- Sits between two ball bearings, 25 x 37 x 7 mm, that carry a slowly turning camera head.
- The bearings are pressed on a shaft. A collar on it, 28 mm across and 15 mm long, parts their inner rings.
- Shaft, bearings and this part then slide together into a housing with a 37.01 mm bore. The fitter pushes on the upper outer ring with up to 200 N, and that push must not pass through the balls.
- This part goes on from above, over the collar, before the upper bearing.
- In use it stands still and carries next to nothing.
- The bearings must not be forced apart.
- 50 a year, indoors in a closed head.

The push has to go from one outer ring to the other, so the part is a thin sleeve that touches only those rings.

Its length is 14.95 mm, 0.05 mm less than the shaft's collar. If it were longer than the collar, it would force the outer rings apart and load the balls all the time.

Outside it measures 36.9 mm, so it slips into the housing with the bearings. The bore is 34 mm. That passes over the 28 mm collar and leaves 3 mm all round to the turning shaft.

The wall of 1.45 mm has 161 mm² of section. A push of 200 N gives 1.2 MPa, so aluminium is ample and is quick to turn.

It is turned from hollow bar. Both end faces must be parallel, and 0.3 mm chamfers keep burrs off the rings.

The model, in CadQuery:

```python
"""Pan spacer."""

import cadquery as cq

B6805 = (25, 37, 7)
PAN_BEARING_ZS = (-24, -2)


def ring(outer, bore, length, edge=0.5):
    part = cq.Workplane("XY").circle(outer / 2).circle(bore / 2).extrude(length)
    if edge:
        part = part.edges("%CIRCLE").chamfer(edge)
    return part


PAN_SPACER_BORE = 34


def make_pan_spacer():
    """Between the outer rings: the push on the upper one reaches the lower, past the balls."""
    low, high = PAN_BEARING_ZS
    return ring(B6805[1] - 0.1, PAN_SPACER_BORE, high - low - B6805[2] - 0.05, 0.3)


result = make_pan_spacer()
```
